- The fixed upright pin about which a loader's boom swings, 60° each way. 60 a year.
- Datum: underside of the lower bracket. Lower bracket: 0 to 40 mm, bore 100. Upper bracket: 600 to 640 mm, bore 120.
- Between them, from below: sleeve 40 to 87, taper roller bearing 87 to 124, the boom's hub, bearing 466 to 503, sleeve 503 to 550. Both bearings have a 100 mm bore.
- The boom applies 25 kN m of tilting moment and 11 kN of weight.
- The bearings need an adjustable preload, and the pin must not turn. Behind it, two ribs stand on the upper bracket with 132 mm between them, where a keeper can lie.
- It goes in from above, with the boom slung in place. A cover leaves 78 mm above the upper bracket.

One pin locates, carries and preloads. It is 100 mm thick up to 550 mm and 120 mm above that, so it drops through the upper bracket and its shoulder lands on the top sleeve. An M100 x 2 thread at the foot takes a self-locking nut under the lower bracket, as the thread has no slot for a lock washer. Tightening it squeezes sleeves and bearings between shoulder and bracket.

The bearings' 66 kN couple gives 42 kN at each bracket. At the upper bearing, 135 mm away, that is 5.7 kN m, or 58 MPa in a 100 mm pin. C45 needs no hardening for this, as the pin doesn't turn in anything.

The pin is turned, with both seats and the thread in one chucking. The 100 mm part has a sliding fit, so that the bearing rings can move to their preload. Two M10 threads in the top hold a keeper against turning.

CAD program (CadQuery, mm):

```python
"""Kingpin, upright. Its foot is at z = 0, 25 mm below the underside of the lower bracket; BRACKET_Z, HUB_Z and KINGPIN_Z count from the floor."""

import cadquery as cq

BRACKET_Z = (1750, 2350)
BRACKET_T = 40
HUB_Z = 1810
HUB_L = 470
KINGPIN_D, KINGPIN_HEAD, KINGPIN_Z = 100, 120, 1725
TAPER_W = 37
HUB_SEAT = 64
SLEEVE_L = 47
KINGPIN_TOP = BRACKET_Z[1] + BRACKET_T + 12
KINGPIN_SCREWS = [(-35, 0), (35, 0)]
COARSE = {5: 0.8, 6: 1, 8: 1.25, 10: 1.5, 12: 1.75, 14: 2, 16: 2}


def tapped(body, d, depth, places):
    """Blind threads in the top face, each with its core hole three pitches deeper."""
    pitch = COARSE[d]
    return (
        body.faces(">Z").workplane(origin=(0, 0, 0))
        .pushPoints(places)
        .cboreHole(d - pitch, d, depth, depth + 3 * pitch)
    )


KINGPIN_STEP, KINGPIN_L = HUB_Z + HUB_L - HUB_SEAT + TAPER_W + SLEEVE_L - KINGPIN_Z, KINGPIN_TOP - KINGPIN_Z
KINGPIN_THREAD, KINGPIN_RELIEF = 28, (96.5, 6)  # M100 x 2 for a self-locking nut of size KM20

shank = (
    cq.Workplane("XY")
    .circle((KINGPIN_D - 0.03) / 2)
    .extrude(KINGPIN_STEP)
    .faces("<Z").edges().chamfer(2)
)
head = (
    cq.Workplane("XY", origin=(0, 0, KINGPIN_STEP))
    .circle((KINGPIN_HEAD - 0.05) / 2)
    .extrude(KINGPIN_L - KINGPIN_STEP)
    .edges("%CIRCLE").chamfer(1)
)
relief = (
    cq.Workplane("XY", origin=(0, 0, KINGPIN_THREAD))
    .circle((KINGPIN_D + 2) / 2)
    .circle(KINGPIN_RELIEF[0] / 2)
    .extrude(KINGPIN_RELIEF[1])
)

pin = shank.union(head).cut(relief)
pin = tapped(pin, 10, 20, KINGPIN_SCREWS)

result = pin
```
